- Slides along a helicopter's tail shaft to change the pitch of the tail blades, and turns with the shaft.
- Shaft: hardened steel, 5.96 mm, greased. Stroke: 5.5 mm each way.
- Datum: the middle of the yoke that moves the blades; plus is toward the rotor.
- The yoke has a 7.4 mm bore and reaches from −6 to +3.5.
- Two bearings, 8 × 12 × 3.5, with a 1 mm shim between them, fill −14 to −6. Their inner rings must be held between this part and the yoke.
- At the ends of the stroke, only −16.5 to +5.9 is free.
- A lever pushes the bearings' housing 15.6 mm off the axis, with 74 N, and 200 N at stall.
- 30 a year.

A push 15.6 mm off the axis tries to cock the sleeve. It jams if friction exceeds length / (2 × offset), so I use nearly all the room: 20.5 mm long, which gives 20.5 / 31.2 = 0.66. Greased bronze on steel stays far below that.

Phosphor bronze runs well on the hard shaft and is strong enough for thin walls. The bore is turned to 6.03 mm, 0.07 mm over the shaft; the yoke's press fit closes it by about 0.02 mm, which leaves 0.05 mm there.

A 9.2 mm flange stops the bearings at −14. Their 8 mm seat ends at −6.2, just short of the last ring, so the yoke clamps the rings and not the step. The yoke presses onto 7.44 mm with 0.04 mm of interference, which needs no screw. The wall there is 0.7 mm. All of it is turned from bar.

The part in build123d (millimetres):

```python
"""Slider sleeve. Origin in the yoke's middle; z toward the rotor. It is long against the lever's offset, so that it can't jam."""

import math
from build123d import *

RING_OFFSET = 10
RING_HALF = 4
PRESS = 0.04


def outline(corners, radius=0):
    """A face through corners (x, y) or (x, y, radius)."""
    points, bends = [Vector(c[0], c[1]) for c in corners], []
    for k, b in enumerate(points):
        r = corners[k][2] if len(corners[k]) > 2 else radius
        u, v = (points[k - 1] - b).normalized(), (points[(k + 1) % len(points)] - b).normalized()
        half = math.radians(u.get_angle(v)) / 2
        bends.append((b + u * (r / math.tan(half)), b + (u + v).normalized() * (r / math.sin(half) - r), b + v * (r / math.tan(half))) if r else (b,))
    edges = []
    for bend, following in zip(bends, bends[1:] + bends[:1]):
        if len(bend) > 1:
            edges.append(Edge.make_three_point_arc(*bend))
        if (bend[-1] - following[0]).length > 1e-6:
            edges.append(Edge.make_line(bend[-1], following[0]))
    return Face(Wire(edges))


def turn(profile, edge=0.3, place=Location(), mode=Mode.ADD):
    """Revolves a profile of (diameter, z) or (diameter, z, radius) about z; square outer edges get a chamfer."""
    points = [Vector(p[0] / 2, p[1]) for p in profile]
    hand = math.copysign(1, sum(a.cross(b).Z for a, b in zip(points, points[1:] + points[:1])))
    corners = []
    for k, b in enumerate(points):
        u, v = points[k - 1] - b, points[(k + 1) % len(points)] - b
        if edge and b.X and len(profile[k]) == 2 and abs(u.dot(v)) < 1e-6 and v.cross(u).Z * hand > 0 and min(u.length, v.length) > 2.9 * edge:
            corners += [tuple(b + w.normalized() * edge)[:2] for w in (u, v)]
        else:
            corners.append((b.X, b.Y, *profile[k][2:]))
    add(place * Solid.revolve(Plane.XZ * outline(corners), 360, Axis.Z), mode=mode)


back, step = -RING_OFFSET - RING_HALF, RING_HALF - RING_OFFSET - 0.2
with BuildPart() as part:
    turn([(6.03, back - 1.5), (9.2, back - 1.5), (9.2, back), (8, back), (8, step), (7.4 + PRESS, step), (7.4 + PRESS, 5), (6.03, 5)], 0.2)

result = part.part
```
